We need the cross member at the back of a robot's chest. It joins two shoulder plates to the two stays that carry the chest.

Datum: the chest's middle, the member's mid-height, and the plane where the stays bear from behind.
- Shoulder plates: inner faces 140 mm to each side. Each has four M6 clearance holes, 13 mm apart fore and aft and 18 in height, and two 6 mm spring pins 44 mm apart in height. The pattern's centre is 12.7 mm ahead of the stay plane.
- Stays: 66 mm to each side, 15.9 mm wide, each with two M8 threads 34 mm apart in height and a 6 mm spring pin between them that stands out 12 mm.
- Rear shell: two M3 spacers, 62 mm to each side, 56 mm up, with their feet 5 mm ahead of the stay plane.
- Two flat harnesses, 15 x 5 mm, pass through 38 mm to each side at mid-height.

Each arm twists the member with 118 N m, 232 in peaks. 50 a year.

Each arm's moment comes in at the end and leaves at the stay, so between them the member works in torsion. A stout bar suits that better than a thin plate: 25.4 mm thick, 57 mm high and 280 long, milled from 6061-T6 from both faces. Its ends are drilled in a jig.

Screws clamp the ends, but the pins take the moment. At 44 mm apart, 232 N m puts 5.3 kN on each. Their holes are 14 mm deep, and the M6 threads 15 mm.

The middle carries little, so a window of 100 x 33 mm opens there and lets both harnesses through. Two slots of 34 x 24 mm between stays and ends save weight and leave 16.6 mm of bar above and below. M8 screws pass through the bar from the front into the stays.

For the shell, two ears 14 mm wide rise from the bar. The spacers' feet sit in them in 8 mm recesses, 5 mm deep, over M3 threads.

The model, in build123d:

```python
"""Chest back. A stout bar, which takes each arm's moment in torsion from the side plate to the stay; two ears carry the rear shell.

x points to the robot's rear, y to its right, z up, from the robot's own origin; the brief's datum lies at (-160.3, 0, 1332)."""

import math
from types import SimpleNamespace as Sizes
from build123d import *

STAY = Sizes(y=66, thick=15.9, blade=7.5, thin=(-136, -34), neck=(1270, 1338), foot=(1184, 1356), bolts=(1196, 1270, 1344), pins=(1220, 1320),
             head_bolts=17, harness=1304, slot=9.5)
SHELL_POSTS = {-1: Sizes(y=56, z=1451, foot=-317, long=45, head=-365.2), 1: Sizes(y=62, z=1388, foot=-165.3, long=70, head=-92.3)}
SIDE_Y, BACK = 140, Sizes(x=-173, z=1332, thick=25.4, high=57.15, bolts=(13, 18), pins=22)  # the bar between the chest's sides
PITCH = {2: 0.4, 2.5: 0.45, 3: 0.5, 4: 0.7, 5: 0.8, 6: 1, 8: 1.25, 12: 1.75}
CLEAR = {2.5: 2.9, 3: 3.4, 4: 4.5, 5: 5.5, 6: 6.6, 8: 9}
SPRING_PIN_HOLE = {4: 4.1, 6: 6.1}
ADD = Mode.ADD
CUT = Mode.SUBTRACT
WAYS = {"+X": Vector(1, 0, 0), "-X": Vector(-1, 0, 0), "+Y": Vector(0, 1, 0), "-Y": Vector(0, -1, 0), "+Z": Vector(0, 0, 1), "-Z": Vector(0, 0, -1)}


def grid(a, b, about=(0, 0)):
    return [(about[0] + i * a / 2, about[1] + j * b / 2) for i in (-1, 1) for j in (-1, 1)]


def spot(axis, point, level):
    """A point of a view along an axis: (x, y) along Z, (x, z) along Y, (y, z) along X."""
    a, b = point[:2]
    return {"Z": Vector(a, b, level), "Y": Vector(a, level, b), "X": Vector(level, a, b)}[axis[-1]]


def tangents(circles):
    """Where a line that runs anticlockwise round circles (x, y, r) leaves each and meets the next; it passes outside one of negative r."""
    runs = []
    for (x0, y0, r0), (x1, y1, r1) in zip(circles, [*circles[1:], circles[0]]):
        a = math.atan2(y1 - y0, x1 - x0) - math.acos((r0 - r1) / math.hypot(x1 - x0, y1 - y0))
        runs.append((Vector(x0 + r0 * math.cos(a), y0 + r0 * math.sin(a)), Vector(x1 + r1 * math.cos(a), y1 + r1 * math.sin(a))))
    return runs


def belt_line(circles):
    runs, edges = tangents(circles), []
    for (a, b), (c, _), (_, _, r) in zip(runs, [*runs[1:], runs[0]], [*circles[1:], circles[0]]):
        edges += [Edge.make_line(a, b), *([Edge.make_tangent_arc(b, b - a, c)] if r else [])]
    return Wire(edges)


def hull(circles, grow=0):
    return Face(belt_line([(x, y, r + grow) for x, y, r in circles]))


def corner_circles(corners):
    """The circles that round the corners (x, y, r) of an anticlockwise polygon."""
    circles = []
    for before, corner, after in zip([corners[-1], *corners], corners, [*corners[1:], corners[0]]):
        p, r = Vector(*corner[:2]), corner[2] if len(corner) > 2 else 0
        a, b = (Vector(*before[:2]) - p).normalized(), (Vector(*after[:2]) - p).normalized()
        centre = p + (a + b).normalized() * r / math.sin(math.radians(a.get_angle(b)) / 2)
        circles.append((centre.X, centre.Y, math.copysign(r, b.cross(a).Z)))
    return circles


def outline(corners, grow=0):
    return hull(corner_circles(corners), grow)


def oblong(a0, a1, b0, b1, r=0):
    return outline([(a0, b0, r), (a1, b0, r), (a1, b1, r), (a0, b1, r)])


def stadium(long, wide, at=(0, 0)):
    return hull([(at[0] - (long - wide) / 2, at[1], wide / 2), (at[0] + (long - wide) / 2, at[1], wide / 2)])


def laid(sketch, axis, level):
    return {"Z": Plane.XY.offset(level), "Y": Plane.XZ.offset(-level), "X": Plane.YZ.offset(level)}[axis] * sketch


def slab(sketch, start, end, axis="Z", mode=ADD):
    """Extrudes a sketch along an axis, from one level to another."""
    extrude(laid(sketch, axis, start), amount=end - start, dir=WAYS["+" + axis], mode=mode)


def half_section(steps):
    """A sketch for revolving, from corners (diameter, z) or (diameter, z, chamfer)."""
    corners, points = [Vector(s[0] / 2, 0, s[1]) for s in steps], []
    for before, p, after, step in zip([corners[-1], *corners], corners, [*corners[1:], corners[0]], steps):
        points += [p + (q - p).normalized() * step[2] for q in (before, after)] if len(step) > 2 else [p]
    return Face(Wire.make_polygon(points))


def sink(steps, at, way, level):
    """Cuts a stepped hole (diameter, depth) at each point, from a level along a way."""
    tool = Solid.revolve(half_section([(0, steps[0][1]), *steps, (0, steps[-1][1])]), 360, Axis.Z)
    add([tool.moved(Plane(spot(way, p, level), z_dir=WAYS[way]).location) for p in at], mode=CUT)


def drilled(d, at, way, level, depth):
    sink([(d, 0), (d, depth)], at, way, level)


def tap_steps(m, depth):
    core = round(m - PITCH[m], 2) if m < 8 else round(m - PITCH[m] + 0.01, 1)
    return [(m, 0), (m, depth), (core, depth), (core, depth + 3 * PITCH[m])]


def tapped(m, at, way, level, depth, through=False):
    sink(tap_steps(m, depth)[: 2 if through else 4], at, way, level)


STAY_BOLTS = [(s * STAY.y, BACK.z + dz) for s in (1, -1) for dz in (-STAY.head_bolts, STAY.head_bolts)]
STAY_PINS = [(s * STAY.y, BACK.z) for s in (1, -1)]
BACK_BOLTS, BACK_PINS = grid(*BACK.bolts, (BACK.x, BACK.z)), [(BACK.x, BACK.z + s * BACK.pins) for s in (-1, 1)]
SHELL_HOLES = {side: [(p.y, p.z), (-p.y, p.z)] for side, p in SHELL_POSTS.items()}

x0, x1, low, high, post = BACK.x - BACK.thick / 2, BACK.x + BACK.thick / 2, BACK.z - BACK.high / 2, BACK.z + BACK.high / 2, SHELL_POSTS[1]
with BuildPart() as back:
    ear = [(post.y + 7, high, 9), (post.y + 7, post.z + 7, 6), (post.y - 7, post.z + 7, 6), (post.y - 7, high, 9)]
    slab(outline([(-SIDE_Y, low, 1), (SIDE_Y, low, 1), (SIDE_Y, high, 1), *ear, *((-y, z, r) for y, z, r in ear[::-1]), (-SIDE_Y, high, 1)]), x0, x1, "X")
    slab(oblong(-50, 50, low + 12, high - 12, 10), x0, x1, "X", CUT)  # both harnesses come in here
    for s in (1, -1):
        slab(stadium(34, 24, (s * 100, BACK.z)), x0, x1, "X", CUT)
        tapped(6, BACK_BOLTS, "-Y" if s > 0 else "+Y", s * SIDE_Y, 15)
        drilled(SPRING_PIN_HOLE[6], BACK_PINS, "-Y" if s > 0 else "+Y", s * SIDE_Y, 14)  # the pins take the arm's moment
    drilled(CLEAR[8], STAY_BOLTS, "+X", x0, BACK.thick)
    drilled(SPRING_PIN_HOLE[6], STAY_PINS, "-X", x1, 14)
    drilled(8, SHELL_HOLES[1], "-X", x1, x1 - post.foot)
    tapped(3, SHELL_HOLES[1], "-X", post.foot, 7)

result = back.part
```
